All lines to a robot enter through this panel, which closes a 220 by 100 mm window in the base's rear face, itself 136 mm high and at least 250 mm wide. It carries a power connector (cut-out 35 x 65, flange 43 x 93, four M4 at 32 x 83 mm), a signal connector (24 x 73, 29.5 x 96, four M3 at 17.5 x 86), two M12 air couplings, an M25 cable gland and, behind it, a 90 x 32 mm circuit board with holes 81 by 23 mm apart. A battery pack of 70 x 21 mm must come out from the rear, on a lid of 100 by 42 mm, with the panel in place. People tug at the hanging cables; 200 a year.

The panel is crowded, and everything on it must be fitted from outside or on the bench. It is laser-cut from S235, 250 by 128 mm, and 4 mm thick, so that the connectors' M3 and M4 screws and the lid's M4 screws thread straight into it. Thinner sheet would need nuts behind.

The two connectors stand upright side by side at x 90 and 51 from the middle, with about 3 mm between their flanges. That leaves the other half for the battery's window, 76 by 26 mm, high on the plate. The board goes below the window on four pressed stand-offs, and the couplings along the bottom edge. The gland sits between them and the signal connector.

Ten M5 screws hold the rim, three down each side and two along the top and bottom, so a pull on a cable doesn't lift an edge and let dust in.

The part in CadQuery (millimetres):

```python
"""Connector plate."""

import cadquery as cq

CLEAR = {3: 3.4, 4: 4.5, 5: 5.5, 6: 6.6, 8: 9, 10: 11, 12: 13.5, 16: 17.5}
PANEL_W, PANEL_H, PANEL_T = 250, 128, 4
LID_AT, LID_W, LID_H = (-40, 31), 100, 42
AIR_AT, GLAND_AT = [(-48, -33), (-15, -33)], (17, -8)
POWER = dict(at=(90, 0), fixing=(32, 83), screw=4, cut_out=(35, 65))
SIGNAL = dict(at=(51, 0), fixing=(17.5, 86), screw=3, cut_out=(24, 73))
BOARD_AT = (-52, -5)
BOARD_W = 90
BOARD_H = 32
BULKHEAD_D = 12.5


def four(x, y):
    return [(x, y), (-x, y), (-x, -y), (x, -y)]


def shifted(points, by):
    return [(x + by[0], y + by[1]) for x, y in points]


def socket_screws(connector):
    return four(connector["fixing"][0] / 2, connector["fixing"][1] / 2)


def centred(w, h, r, at=(0, 0)):
    """A block of the panel's thickness with rounded corners."""
    return (
        cq.Workplane("XY")
        .box(w, h, PANEL_T, centered=(True, True, False))
        .edges("|Z")
        .fillet(r)
        .translate((at[0], at[1], 0))
    )


PANEL_SCREWS = [(x, y) for x in (-118, 118) for y in (-57, 0, 57)] + [(x, y) for x in (-40, 40) for y in (-58, 58)]
LID_SCREWS = [(s * (LID_W / 2 - 6), 0) for s in (1, -1)]
BOARD_SCREWS = four(BOARD_W / 2 - 4.5, BOARD_H / 2 - 4.5)

plate = (
    centred(PANEL_W, PANEL_H, 4)
    .cut(centred(LID_W - 24, LID_H - 16, 3, LID_AT))
    .cut(centred(*POWER["cut_out"], 2, POWER["at"]))
    .cut(centred(*SIGNAL["cut_out"], 2, SIGNAL["at"]))
)

result = (
    plate.faces(">Z")
    .workplane(origin=(0, 0, PANEL_T))
    # screws
    .pushPoints(PANEL_SCREWS)
    .hole(CLEAR[5])
    # lid screws
    .pushPoints(shifted(LID_SCREWS, LID_AT))
    .hole(4)
    # power and signal socket screws
    .pushPoints(shifted(socket_screws(POWER), POWER["at"]))
    .hole(POWER["screw"])
    .pushPoints(shifted(socket_screws(SIGNAL), SIGNAL["at"]))
    .hole(SIGNAL["screw"])
    # air fittings
    .pushPoints(AIR_AT)
    .hole(BULKHEAD_D)
    # gland
    .pushPoints([GLAND_AT])
    .hole(25.5)
    # stand-offs
    .pushPoints(shifted(BOARD_SCREWS, BOARD_AT))
    .hole(4.2)
)
```
